Two of a nano quadcopter's four rotors turn counterclockwise, seen from above, and this is their propeller. It rides directly on a small motor.

Requirements:
- Shaft: 0.8 mm across, standing 3.5 mm out of the motor's flat end face, which is 6 mm across. The propeller must not touch that face.
- Lift: 11 g at 22,000 rpm, for no more than 0.55 mN m. Hover is at about 14,500 rpm.
- The next rotors, of equal size, turn on axes 63.6 mm away.
- It hits walls and furniture indoors, and owners replace it with thumb and fingers, without tools or glue.
- 12,000 are needed a year.

At 22,000 rpm, 0.55 mN m is 1.27 W. An ideal disc 47 mm across needs about 0.55 W to lift 11 g, so a small, imperfect blade may waste over half; the lift is still to be tested. Neighbouring discs stay nearly 17 mm apart.

I injection mould it in PA6, which tends to bend in a knock where a brittle plastic snaps. The two blades are cambered and up to 8.6 mm wide in plan. They twist from 27 degrees near the hub to about 12 near the tip, because the tip moves faster. Thickness falls from 0.9 mm at the root to 0.3 mm at the tip, with a trailing edge of 0.25 mm, as thin as I trust the mould to fill.

A long press on so thin a shaft would be too tight for a thumb. The bore therefore guides the shaft at 0.84 mm, and only three flats, 0.9 mm long on a 0.75 mm circle, grip it. A shoulder stops the shaft 2.7 mm up, which keeps the hub 0.8 mm off the motor.

The part in FreeCAD (millimetres):

```python
"""Propeller CCW, from the foot of its hub, which lies 0.8 mm above the motor's end face."""

import math
import FreeCAD as App
import Part
from FreeCAD import Vector

MOTOR_L = 15
MOTOR_Z = 2.6
SHAFT_D, SHAFT_OUT = 0.8, 3.5
PROP_Z, HUB_D, HUB_H, HUB_EDGE = MOTOR_Z + MOTOR_L + 0.8, 3.8, 4.4, 0.25
HUB_BORE, HUB_LEAD_IN = SHAFT_D + 0.04, 0.3  # guides the shaft
HUB_GRIP, HUB_GRIP_L = SHAFT_D - 0.05, 0.9  # three short flats at the top of the bore take the press, which a thumb can give
HUB_SEAT = MOTOR_Z + MOTOR_L + SHAFT_OUT - PROP_Z  # the shaft's end stops on a shoulder, which keeps the hub off the motor
HUB_DISH_D, HUB_DISH_DEPTH, HUB_VENT_D = 2.6, 0.15, 0.5
BLADE_ROWS = ((0.8, -1.4, 1.4, 2.15, 30, 0.95), (2, -1.9, 1.9, 2.25, 27, 0.9), (3.5, -2.4, 2.45, 2.35, 24, 0.9), (6, -2.95, 3.1, 2.5, 19.5, 0.85),
              (8.5, -3.45, 3.55, 2.6, 17, 0.8), (11, -3.85, 3.9, 2.65, 15.5, 0.8), (13.5, -4.1, 4.15, 2.7, 14, 0.75), (16, -4.25, 4.3, 2.7, 12.5, 0.75),
              (18, -4.25, 4.25, 2.7, 12, 0.7), (19.5, -4.1, 4.0, 2.75, 11.5, 0.7), (21, -3.85, 3.35, 2.75, 11, 0.7), (22, -3.55, 2.5, 2.75, 10.5, 0.65),
              (22.8, -3.15, 1.0, 2.75, 10, 0.5), (23.3, -2.4, -0.8, 2.75, 10, 0.3))
CAMBER_R = 16
BLADE_EDGE_T = 0.25  # the blade and its trailing edge are as thin as the melt fills
AEROFOIL = ((0.025, 0.5), (0.1, 0.85), (0.3, 1), (0.6, 1), (0.85, 0.8))  # share of the chord from the round nose, share of the thickness


def lean(height, angle):
    return height * math.tan(math.radians(angle))


def mean_line(row, y, lift=0.0):
    """A point of a blade section's cambered line, or one that lies lift above it."""
    radius, _, _, height, angle, _ = row
    return Vector(radius, y, height + lean(y, angle) - y ** 2 / (2 * CAMBER_R) + lift)


def blade_section(row):
    _, trailing, leading, _, _, thickness = row
    half = [*AEROFOIL, (1, BLADE_EDGE_T / thickness)]
    stations = [(side, along, share) for side, run in ((1, half[::-1]), (0, [(0, 0)]), (-1, half)) for along, share in run]
    points = [mean_line(row, leading + along * (trailing - leading), side * share * thickness / 2) for side, along, share in stations]
    skin = Part.BSplineCurve()
    skin.interpolate(Points=points, Parameters=[-side * math.sqrt(along) for side, along, _ in stations])
    return Part.Wire([skin.toShape(), Part.makeLine(points[-1], points[0])])


def make_blade():
    sections = [blade_section(row) for row in BLADE_ROWS]
    return Part.makeLoft(sections, True, False, False, 8)


def bore_point(angle):
    return Vector(HUB_BORE / 2 * math.cos(math.radians(angle)), HUB_BORE / 2 * math.sin(math.radians(angle)), 0)


blade = make_blade()

profile = [(HUB_GRIP / 2 + HUB_LEAD_IN, 0), (HUB_D / 2, 0), (HUB_D / 2, HUB_H), (HUB_DISH_D / 2, HUB_H),
           (HUB_DISH_D / 2 - HUB_DISH_DEPTH / 2, HUB_H - HUB_DISH_DEPTH), (HUB_VENT_D / 2, HUB_H - HUB_DISH_DEPTH),
           (HUB_VENT_D / 2, HUB_LEAD_IN + (HUB_GRIP - HUB_VENT_D) / 2)]
hub = Part.Face(Part.makePolygon([Vector(x, 0, z) for x, z in profile + profile[:1]]))
propeller = hub.revolve(Vector(0, 0, 0), Vector(0, 0, 1), 360)
rims = [e for e in propeller.Edges if isinstance(e.Curve, Part.Circle) and abs(e.Curve.Radius - HUB_D / 2) < 0.001]
propeller = propeller.makeFillet(HUB_EDGE, rims)
propeller = propeller.cut(Part.makeCylinder(HUB_BORE / 2, HUB_SEAT - HUB_GRIP_L))

# the bore's round between three flats
half_arc = 60 - math.degrees(math.acos(HUB_GRIP / HUB_BORE))
grip = []
for corner in (0, 120, 240):
    start, end = bore_point(corner - half_arc), bore_point(corner + half_arc)
    grip.append(Part.Arc(start, bore_point(corner), end).toShape())
    grip.append(Part.makeLine(end, bore_point(corner + 120 - half_arc)))
propeller = propeller.cut(Part.Face(Part.Wire(grip)).extrude(Vector(0, 0, HUB_SEAT)))

propeller = propeller.fuse([blade, blade.rotated(Vector(0, 0, 0), Vector(0, 0, 1), 180)])

result = propeller
Part.show(result)
```
